This is the roof of a racing quadcopter's electronics bay, carrying the battery. Datum: deck centre, x forward, y left.

It rests on M3 standoffs at (±30, ±17) and (±91, ±14). The pack, 104 x 35 mm and 190 g with straps, lies on top, centred at x = -4, on a 4 mm foam pad (86 x 26 mm, x = -12) that keeps it clear of the screw heads at (±30, ±17). Its two 19 mm straps pass round the deck at x = -43 and 0. In the hardest pull-out the pack presses with 12 N. A 100 g camera may be strapped on at x = 78.

Below hang a receiver (31 x 21 mm, x = 37) and a transmitter (22 x 8 mm, at 45, 18) that must shed about 2 W. The receiver's antenna leads pass up at x = 54.7, and the video antenna itself at x = 62.3, through grommets for 4.5 mm holes. Two cable ties with 2.5 mm straps loop through the deck at x = 58.5, y = ±5 and ±11; their tails stand up as masts for the receiver's antennas. A camera plate's tab, 6 x 1.5 mm, comes up at x = 91. Supply leads, 12 mm wide together, drop past the tail.

A 2 mm driver must reach screws below at (±58.4, ±19.1) and (±69.1, ±16.6). We build 300 a year.

Aluminium carries the pack and also spreads the transmitter's heat, so the deck is routed from 1.2 mm 7075-T6 sheet, 196 mm long and 44 mm wide.

Each strap lies in a notch 21 mm wide, cut in to the pack's own width, so it runs straight up the pack's side and cannot slide along. The weakest section under the pack is there, beside a window: 19 mm of metal. With 12 N in the middle of the 60 mm between standoffs, it sees 12 × 60/4 × 6 / (19 × 1.2²) = 39 MPa.

Five windows save about 6 g. The front one takes the recording camera's strap. There is no window from x = 22 to 70, where the radio gear hangs from small tie slots. Eight 3.2 mm holes pass the driver but not the screw heads. A tail notch, 16 mm wide and 5 mm deep, gives the supply leads more room.

The part in FreeCAD (millimetres):

```python
"""Deck."""

import math
import FreeCAD as App
import Part
from FreeCAD import Vector

MOTOR_X, MOTOR_Y = 82, 97
SWEEP, ARM_REACH = 13, 75  # the arms lean away from the middle; root screws to motor axis
CORNERS = {"front left": (1, 1), "front right": (1, -1), "rear right": (-1, -1), "rear left": (-1, 1)}
M3_CLEAR = 3.2
PLATE_T = 1.2
MID_POST, END_POST = (30, 17), (91, 14)
ROOT_ALONG, ROOT_ACROSS = 12.5, 11
DECK_END, DECK_HALF = 98, 22
DECK_QUARTER = [(DECK_END, 18.5, 5), (60, DECK_HALF, 30)]
DECK_NOTCH_W, DECK_NOTCH_DEPTH, NOTCH_R = 16, 5, 1.5  # the main lead drops past the tail
DECK_WINDOWS, WINDOW_R = [(-74, 24, 22), (-43, 18, 16), (-12, 26, 16), (14, 16, 16), (78, 16, 20)], 4  # x, length, width
CAMERA_PLATE_T = 1.5
CAMERA_TAB_W = 6
TAB_PLAY = 0.2
RECEIVER_X = 37
RECEIVER_SIZE = (31, 21, 9)
VIDEO_AT = (45, 18)
VIDEO_SIZE = (22, 8, 16)
BATTERY_W = 35
STRAP_XS = (-43, 0)
STRAP_W = 19
STRAP_PLAY = 1
MAST_X = 58.5
MAST_Y = 5
MAST_LOOP = 6
DECK_SLOT_L, DECK_SLOT_W = 4.5, 2
GROMMET_OFFSET = 3.8
GROMMET_HOLE = 4.5
AERIAL_X, DIPOLE_X = MAST_X - GROMMET_OFFSET, MAST_X + GROMMET_OFFSET  # where the receiver's leads and the video antenna pass the deck
ROOT_X = MOTOR_X - ARM_REACH * math.sin(math.radians(SWEEP))
ROOT_Y = MOTOR_Y - ARM_REACH * math.cos(math.radians(SWEEP))
ARM_PLACES = [App.Placement(Vector(a * ROOT_X, b * ROOT_Y, 0), App.Rotation(Vector(0, 0, 1), b * (90 - a * SWEEP))) for a, b in CORNERS.values()]
ROOT_HOLES = [(a * ROOT_ALONG / 2, b * ROOT_ACROSS / 2) for a, b in CORNERS.values()]
ARM_BOLTS = [tuple(arm.multVec(Vector(x, y, 0)))[:2] for arm in ARM_PLACES for x, y in ROOT_HOLES]
KEY_HOLES = [at for at in ARM_BOLTS if abs(at[1]) < DECK_HALF]  # a driver passes the deck to the inner arm screws
POSTS = [(a * x, b * y) for x, y in (MID_POST, END_POST) for a, b in CORNERS.values()]


def rounded_outline(corners):
    """A face through corners (x, y, radius)."""
    points = [Vector(x, y, 0) for x, y, _ in corners]
    arcs = []
    for i, (_, _, radius) in enumerate(corners):
        corner = points[i]
        back = (points[i - 1] - corner).normalize()
        ahead = (points[(i + 1) % len(points)] - corner).normalize()
        half_angle = back.getAngle(ahead) / 2
        setback = radius / math.tan(half_angle)
        inward = (back + ahead).normalize()
        middle = corner + inward * (radius / math.sin(half_angle) - radius)
        arcs.append((corner + back * setback, middle, corner + ahead * setback))
    edges = []
    for i, (start, middle, end) in enumerate(arcs):
        edges.append(Part.LineSegment(arcs[i - 1][2], start).toShape())
        edges.append(Part.Arc(start, middle, end).toShape())
    return Part.Face(Part.Wire(edges))


def mirrored(half):
    """Corners on the +y side, then their images on the -y side."""
    return half + [(x, -y, r) for x, y, r in reversed(half) if y]


def slot(between, width):
    """A slot along x, centred on the origin; between is the distance of its end centres."""
    h, r = between / 2, width / 2
    return Part.Face(Part.Wire([
        Part.LineSegment(Vector(-h, -r, 0), Vector(h, -r, 0)).toShape(),
        Part.Arc(Vector(h, -r, 0), Vector(h + r, 0, 0), Vector(h, r, 0)).toShape(),
        Part.LineSegment(Vector(h, r, 0), Vector(-h, r, 0)).toShape(),
        Part.Arc(Vector(-h, r, 0), Vector(-h - r, 0, 0), Vector(-h, -r, 0)).toShape(),
    ]))


def tab_slot():
    upright = slot(CAMERA_TAB_W, CAMERA_PLATE_T + TAB_PLAY).rotated(Vector(0, 0, 0), Vector(0, 0, 1), 90)
    return upright.translated(Vector(END_POST[0], 0, 0))


def windows(rows):
    openings = []
    for x, length, width in rows:
        openings.append(rounded_outline([(x + a * length / 2, b * width / 2, WINDOW_R) for a, b in ((-1, -1), (1, -1), (1, 1), (-1, 1))]))
    return openings


half = list(DECK_QUARTER)
for x in sorted(STRAP_XS, reverse=True):  # each strap lies in a notch, flush with the battery's side
    front, rear = x + STRAP_W / 2 + STRAP_PLAY, x - STRAP_W / 2 - STRAP_PLAY
    half += [(front, DECK_HALF, NOTCH_R), (front, BATTERY_W / 2, STRAP_PLAY), (rear, BATTERY_W / 2, STRAP_PLAY), (rear, DECK_HALF, NOTCH_R)]
half += [(-x, y, r) for x, y, r in reversed(DECK_QUARTER)]
half += [(-DECK_END, DECK_NOTCH_W / 2, NOTCH_R), (DECK_NOTCH_DEPTH - DECK_END, DECK_NOTCH_W / 2, 2 * NOTCH_R)]
ties = [(MAST_X, k * y) for y in (MAST_Y, MAST_Y + MAST_LOOP) for k in (-1, 1)] + [(RECEIVER_X, k * (RECEIVER_SIZE[1] + DECK_SLOT_W) / 2) for k in (-1, 1)]

up = Vector(0, 0, PLATE_T)
deck = rounded_outline(mirrored(half)).extrude(up)
cuts = [Part.makeCylinder(M3_CLEAR / 2, PLATE_T, Vector(x, y, 0)) for x, y in POSTS + KEY_HOLES]
cuts += [opening.extrude(up) for opening in windows(DECK_WINDOWS)]
for x, y in ties + [(VIDEO_AT[0], VIDEO_AT[1] - (VIDEO_SIZE[1] + DECK_SLOT_W) / 2)]:
    cuts.append(slot(DECK_SLOT_L - DECK_SLOT_W, DECK_SLOT_W).translated(Vector(x, y, 0)).extrude(up))
cuts += [Part.makeCylinder(GROMMET_HOLE / 2, PLATE_T, Vector(x, 0, 0)) for x in (AERIAL_X, DIPOLE_X)]
cuts.append(tab_slot().extrude(up))

result = deck.cut(cuts)
Part.show(result)
```
